This gear turns a micro servo's horn. Datum: its axis, at the top of the gear below; mm, z up, angles at mid-travel.

- Drive: pinion at x = 5.75, 8 teeth, module 0.35, shift +0.35, 20 degrees, z -0.25 to 2.8; ratio 3:1.
- Position sensor: 1.4 steel shaft, round to z = 0.95, then to 3.05 with a flat 0.4 off axis facing +x. It must turn with the gear, without play, and be carried by it.
- Cover: room 9.48 across, ceiling z = 3.25. A sleeve, bore 4.06, outer radius 2.95, runs from z = 2.55 to 4.35. A 145-degree sector of it, centred on -x, reaches down to z = 1.05 and must stop the gear at ±95 degrees.
- Horn: 3.9 spline, 20 teeth, z 4.75 to 7.05; 1.7 screw enters 3.4.

Stall is 0.124 N m, with a 12 N side pull at the horn. Damp air. 200,000 a year.

Wheel, journal, stop lug and spline have to turn as one, so I make them a single moulding; the gear below runs free on the sensor's shaft. The last mesh carries 0.124 / 0.00431 = 29 N, which calls for glass-filled PA6 and a 2.7 mm face. The wheel has 24 teeth and is 9.15 mm over its tips.

The sensor's shaft is pressed 3 mm into a bore 0.02 mm tight. Two crush ribs on the bore's flat take up what scatter leaves. Gear and shaft then act as one beam, guided above by a 4 mm journal in the sleeve.

A groove lets the sleeve reach down into the wheel. A 25-degree lug in it faces +x; with the 145-degree stop that leaves 190 degrees of movement. The rim outside the groove runs 0.05 mm below the ceiling and limits lift.

The screw pilot is 1.45 mm and 3.9 mm deep. The single gate sits in a well under the lug.

CAD program (FreeCAD, mm):

```python
"""Output gear. Its underside is z = 0 here, which lies 0.05 mm above the brief's datum."""

import math
import FreeCAD as App
import Part
from FreeCAD import Vector

DRUM_T = 0.9
UPPER_SEAM = 14.4
TOWER_TOP = 22
COLLAR_H = 0.2
DECK_TOP = UPPER_SEAM - 0.8  # the gear deck is sunk, which leaves room for wide teeth
LEAD_IN, SEAT_LEAD_IN = 0.15, 0.3  # chamfers at fine bores and at seats
STAGES = [(0.18, (8, 0.45, 0.9), (53, -0.45, 0.7)), (0.2, (10, 0.45, 0.75), (48, -0.69, 0.6)),
          (0.3, (10, 0.35, 0.65), (28, -0.18, 0.55)), (0.35, (8, 0.35, 0.65), (24, 0.12, 0.65))]
PRESSURE_ANGLE = 20
WHEEL_THINNING = (0.25, 0.1, 0.1, 0.1)
ADDENDUM = 0.95  # of a module: in room air, with all play taken up, every mesh keeps a contact ratio of 1.1
END_PLAY = 0.05  # at each of a stack's three thrust faces: it floats by 0.15
WHEEL_GAP = 0.3
THRUST_H = 0.15
GATE_WELL_D = 0.9
GATE_WELL_H = 0.3
FIRST_FACE, SECOND_FACE, THIRD_FACE, OUTPUT_FACE = 0.7, 1.1, 1.4, 2.7  # wheel widths
FIRST_Z = DECK_TOP + THRUST_H + END_PLAY
SECOND_Z = FIRST_Z + FIRST_FACE + WHEEL_GAP
THIRD_Z = SECOND_Z + SECOND_FACE + WHEEL_GAP
OUTPUT_Z = THIRD_Z + THIRD_FACE + WHEEL_GAP
SPLINE_D, SPLINE_ROOT_D, SPLINE_TOP = 3.9, 3.5, 24.9  # 3.9 mm micro servo spline
SPLINE_TEETH = 20
JOURNAL_D = 4
SLEEVE_H = 0.7
GROOVE_R, GROOVE_FLOOR, RIM_T = 3.05, 0.9, 0.7  # groove in the output wheel; its rim is the upper thrust face
HORN_PILOT_D, HORN_PILOT_H = 1.45, 3.9
LUG_ANGLE = 25
STOP_GAP = 0.1
OUTPUT_GATE_R = (JOURNAL_D / 2 + GROOVE_R) / 2  # under the lug
KEY_ROUND_L = 0.9
KEY_PRESS = 0.02
KEY_RIB_R, KEY_RIB_H, KEY_RIB_PITCH = 0.15, 0.04, 0.7  # two crush ribs on the bore's flat leave the shaft no backlash
POT_SHAFT_D = 1.4
POT_FLAT = 0.4
UP = Vector(0, 0, 1)


def polar(radius, angle):
    return Vector(radius * math.cos(math.radians(angle)), radius * math.sin(math.radians(angle)), 0)


def hung(feature, z):
    """The feature, hanging down from the height z."""
    return feature.transformed(App.Placement(Vector(0, 0, z), App.Rotation(Vector(1, 0, 0), 180)).toMatrix())


def mouth(d, size):
    """The lead-in of a bore that opens downward."""
    return Part.makeCone(d / 2 + size, d / 2 - size, 2 * size)


def gear_outline(module, teeth, shift, depth, thinning, first_tooth):
    """Involute spur teeth, whose flanks run into fully rounded roots; one tooth points along the angle first_tooth."""
    alpha = math.radians(PRESSURE_ANGLE)
    pitch_r = module * teeth / 2
    base_r, foot_r, tip_r = pitch_r * math.cos(alpha), pitch_r + module * (shift - depth), pitch_r + module * (shift + ADDENDUM)
    radii = [foot_r + (tip_r - foot_r) * (k / 4) ** 1.5 for k in range(5)]

    def roll(r):
        return math.acos(min(base_r / r, 1))

    def half_tooth(r):
        return math.degrees((math.pi / 2 + 2 * shift * math.tan(alpha) - thinning) / teeth + math.tan(alpha) - alpha - math.tan(roll(r)) + roll(r))

    step, foot = 360 / teeth, half_tooth(foot_r)
    half_gap = math.radians(step / 2 - foot)
    # the root arc leaves the flanks tangentially
    root_r = foot_r * (math.cos(half_gap) - math.sin(half_gap) * math.tan((math.pi / 2 - half_gap - roll(foot_r)) / 2))
    edges = []
    for k in range(teeth):
        middle = first_tooth + k * step
        rise = [polar(r, middle - half_tooth(r)) for r in radii]
        fall = [polar(r, middle + half_tooth(r)) for r in reversed(radii)]
        tip = (rise[4], polar(tip_r, middle), fall[0])
        root = (fall[4], polar(root_r, middle + step / 2), polar(foot_r, middle + step - foot))
        for points in (rise[:3], rise[2:], tip, fall[:3], fall[2:], root):
            edges.append(Part.Arc(*points).toShape())
    return Part.Face(Part.Wire(edges))


def wheel_outline(stage, toward):
    """The wheel of a stage, with a gap toward its pinion."""
    module, _, wheel = STAGES[stage]
    return gear_outline(module, *wheel, WHEEL_THINNING[stage], toward + 180 / wheel[0])


def spline_outline(press):
    """The serration of the output shaft; with a press, that of a horn's socket."""
    step = 360 / SPLINE_TEETH
    corners = [(SPLINE_ROOT_D, -0.4), (SPLINE_D, -0.12), (SPLINE_D, 0.12), (SPLINE_ROOT_D, 0.4)]
    points = [polar((d - press) / 2, (k + at) * step) for k in range(SPLINE_TEETH) for d, at in corners]
    return Part.Face(Part.makePolygon(points + points[:1]))


def sector(inner_r, outer_r, middle, angle, z, height):
    """A piece of a ring that spans an angle about the direction middle."""
    base = Vector(0, 0, z)
    piece = Part.makeCylinder(outer_r, height, base, UP, angle).rotated(Vector(0, 0, 0), UP, middle - angle / 2)
    return piece.cut(Part.makeCylinder(inner_r, height, base))


def key_outline(press):
    """The flatted end of the potentiometer's shaft; with a press, the output gear's bore."""
    r, flat = (POT_SHAFT_D - press) / 2, POT_FLAT - press / 2
    half = math.sqrt(r ** 2 - flat ** 2)
    start, end = Vector(flat, half, 0), Vector(flat, -half, 0)
    return Part.Face(Part.Wire([Part.Arc(start, Vector(-r, 0, 0), end).toShape(), Part.LineSegment(end, start).toShape()]))


top, journal, ceiling = SPLINE_TOP - OUTPUT_Z, TOWER_TOP + COLLAR_H - OUTPUT_Z, TOWER_TOP - DRUM_T - OUTPUT_Z
rim, lug = ceiling - END_PLAY, ceiling - SLEEVE_H - STOP_GAP

shaft = spline_outline(0).extrude(UP * top)
# lead-in for the horn
shaft = shaft.common(Part.makeCone(SPLINE_D / 2 - SEAT_LEAD_IN + top, SPLINE_D / 2 - SEAT_LEAD_IN, top))

gear = wheel_outline(3, 0).extrude(UP * OUTPUT_FACE)
gear = gear.fuse(Part.makeCylinder(GROOVE_R + RIM_T, rim))
gear = gear.cut(Part.makeCylinder(GROOVE_R, rim - lug, Vector(0, 0, lug)))
gear = gear.fuse(Part.makeCylinder(JOURNAL_D / 2, journal)).fuse(shaft).removeSplitter()
gear = gear.cut(sector(JOURNAL_D / 2, GROOVE_R, 180, 360 - LUG_ANGLE, GROOVE_FLOOR, lug - GROOVE_FLOOR))

gear = gear.cut(Part.makeCylinder((POT_SHAFT_D - KEY_PRESS) / 2, KEY_ROUND_L))
key = key_outline(KEY_PRESS).extrude(UP * (top - HORN_PILOT_H))
rib_x = POT_FLAT - KEY_PRESS / 2 - KEY_RIB_H + KEY_RIB_R
for y in (-KEY_RIB_PITCH / 2, KEY_RIB_PITCH / 2):
    key = key.cut(Part.makeCylinder(KEY_RIB_R, top - HORN_PILOT_H, Vector(rib_x, y, 0)))
gear = gear.cut(key)
gear = gear.cut(mouth(POT_SHAFT_D, LEAD_IN))

gear = gear.cut(Part.makeCylinder(HORN_PILOT_D / 2, HORN_PILOT_H, Vector(0, 0, top - HORN_PILOT_H)))
gear = gear.cut(hung(mouth(HORN_PILOT_D, LEAD_IN), top))
gear = gear.cut(Part.makeCylinder(GATE_WELL_D / 2, GATE_WELL_H, Vector(OUTPUT_GATE_R, 0, 0)))

result = gear.removeSplitter()
Part.show(result)
```
